- Carries the pedal of a foot-operated air valve, stops it both ways and covers the nip at its root. 3,000 a year.
- Datum: on the base plate, under the middle of the valve block's end; y toward the operator, z up.
- Block: four M4 screws at x ±13.5, z 7.5 and 20.5. A 15 mm bush stands out 16 mm at z 14; its 18.95 mm collar must be held in.
- Base: M5 screws at x ±30, y 8.5.
- Pedal: 36 mm wide, on a 5.95 mm pin at y 30.5, z 30.5; hub radius 7. Its R4 heel must stop at y 18.9, z 14.2; when lifted, spurs at x 13 to 17 need a stop at z 16.
- Load: 450 N on the tread, 46 mm from the pin, gives 1,270 N at the heel.
- Shoes scrape it; oil and dust.

Stops, pivot, cover and mounting sit close together, so one zinc die casting replaces several folded and welded pieces. It parts at its sole, with a slide at each end, and is painted.

It is a box open toward the operator. The 4 mm back wall takes the M4 screws, and its 15.3 mm hole lets the bush through but holds the collar. Two ribs, 4 mm high, run from the back wall to y 18.9. The round heel meets their ends along a line and may bed in under a hard tread, which must be tested. The spurs land on their tops.

The cheeks are about 3.5 mm thick at the pin, where 0.5 mm pads leave 36.4 mm for the pedal. The pin holes are reamed to 6 mm. The roof slopes up to 40.5 mm and runs 6 mm past the pin, over the nip. Two ears, 10 mm high, take the M5 screws and are cored to keep the walls even.

The model, in build123d:

```python
"""Bracket."""

import math
from build123d import *

M4_CLEAR = 4.5
M5_CLEAR = 5.5
BLOCK_L = 112
BLOCK_H = 28
END = BLOCK_L / 2
TAPS = [(x, z) for x in (-13.5, 13.5) for z in (-6.5, 6.5)]  # M4
STROKE = 3.6
BUSH_D = 15
BRACKET_W, BRACKET_L, BRACKET_H, BACK_H, ROOF_L = 44.4, 36.5, 40.5, 32, 24
MOUTH_W, WALL, ROOF_T, DRAFT = 37.6, 2.5, 2, 1
BACK_T, STOP_X, STOP_T = 4, 9, 4
PAD_T, PAD_Z = 0.5, 25  # pads inside the cheeks thicken them at the pin and locate the pedal's hub
EAR_X, EAR_Y, EAR_D, EAR_H = 30, 8.5, 12, 10
EAR_CORE_X, EAR_CORE = 23, (3.6, 7.4)
PIVOT_Y, PIVOT_Z, PIVOT_D = 30.5, 30.5, 6
HEEL = (-4, -17.5)
HEEL_R = 4
NOSE = END + PIVOT_Y + HEEL[0] - HEEL_R


def slope(degrees):
    return math.tan(math.radians(degrees))


def mirrored(half):
    """An outline from its right half."""
    return half + [(-x, y) for x, y in reversed(half)]


def make_bracket_room():
    """The room for the pedal, drafted toward its mouth, less the pads and the two ribs that stop the pedal both ways."""
    lean = (BRACKET_L - BACK_T) * slope(DRAFT)
    top, roof = BRACKET_H - ROOF_T, (BRACKET_H - BACK_H) / ROOF_L
    with BuildPart() as room:
        with BuildSketch(Plane.YZ):
            Polygon((BACK_T, WALL + lean), (BRACKET_L, WALL), (BRACKET_L, top), (ROOF_L + 0.5, top - (BRACKET_L - ROOF_L) * slope(DRAFT)),
                    (BACK_T, BACK_H + BACK_T * roof - ROOF_T), align=None)
        extrude(amount=MOUTH_W, both=True)
        with BuildSketch():
            Polygon(*mirrored([(MOUTH_W / 2 - lean, BACK_T), (MOUTH_W / 2, BRACKET_L)]), align=None)
        extrude(amount=BRACKET_H, mode=Mode.INTERSECT)
        fillet(room.edges().filter_by(lambda e: e.center().Y < BRACKET_L - 1), 0.8)
        with BuildSketch(Plane((0, BACK_T, BLOCK_H / 2), x_dir=(1, 0, 0), z_dir=(0, 1, 0))):
            with Locations((-MOUTH_W / 2, 0), (MOUTH_W / 2, 0)):
                RectangleRounded(MOUTH_W - 2 * STOP_X, STOP_T, 0.8)
        extrude(amount=NOSE - STROKE - END - BACK_T, taper=DRAFT, mode=Mode.SUBTRACT)
        fillet(room.edges(Select.NEW), 0.4)
        with BuildSketch(Plane.XZ.offset(-BRACKET_L)), Locations((-MOUTH_W / 2, PAD_Z), (MOUTH_W / 2, PAD_Z)):
            Rectangle(2 * PAD_T, BRACKET_H, align=(Align.CENTER, Align.MIN))
        extrude(amount=BRACKET_L, taper=-DRAFT, mode=Mode.SUBTRACT)
    return room.part


machined = True

room = make_bracket_room()
with BuildPart() as bracket:
    with BuildSketch(Plane.YZ) as side:
        Polygon((0, 0), (BRACKET_L, 0), (BRACKET_L, BRACKET_H), (ROOF_L, BRACKET_H), (0, BACK_H), align=None)
        fillet(side.vertices().group_by(Axis.Y)[-1].sort_by(Axis.X)[0], 4)
    extrude(amount=BRACKET_W, both=True)
    with BuildSketch(Plane.XZ):
        Polygon(*mirrored([(BRACKET_W / 2, 0), (BRACKET_W / 2 - BRACKET_H * slope(DRAFT), BRACKET_H)]), align=None)
    extrude(amount=-BRACKET_L, mode=Mode.INTERSECT)
    fillet(bracket.edges().filter_by(lambda e: e.center().Z > 1 and (abs(e.center().X) > MOUTH_W / 2 or not 1 < e.center().Y < BRACKET_L - 1)), 0.8)
    with BuildSketch(), Locations((0, EAR_Y)):
        SlotCenterToCenter(2 * EAR_X, EAR_D)
    extrude(amount=EAR_H, taper=DRAFT)
    fillet(bracket.edges(Select.NEW).filter_by(lambda e: e.center().Z > 1), 0.5)
    add(room, mode=Mode.SUBTRACT)
    with BuildSketch(), Locations((-EAR_CORE_X, EAR_Y), (EAR_CORE_X, EAR_Y)):
        RectangleRounded(*EAR_CORE, 1.2)
    extrude(amount=EAR_H - WALL, taper=2 * DRAFT, mode=Mode.SUBTRACT)
    fillet(bracket.edges(Select.LAST).group_by(Axis.Z)[-1], 0.6)
    with BuildSketch(Plane.XY.offset(EAR_H)), Locations((-EAR_X, EAR_Y), (EAR_X, EAR_Y)):
        Circle(M5_CLEAR / 2)
    extrude(amount=-EAR_H, taper=-2 * DRAFT, mode=Mode.SUBTRACT)
    with BuildSketch(Plane((0, BACK_T, BLOCK_H / 2), x_dir=(1, 0, 0), z_dir=(0, -1, 0))):
        Circle(BUSH_D / 2 + 0.15)
        with Locations(*TAPS):
            Circle(M4_CLEAR / 2)
    extrude(amount=BACK_T, taper=-2 * DRAFT, mode=Mode.SUBTRACT)
    if machined:
        with Locations(Location((0, PIVOT_Y, PIVOT_Z), (0, 90, 0))):
            Hole(PIVOT_D / 2)

result = bracket.part
```
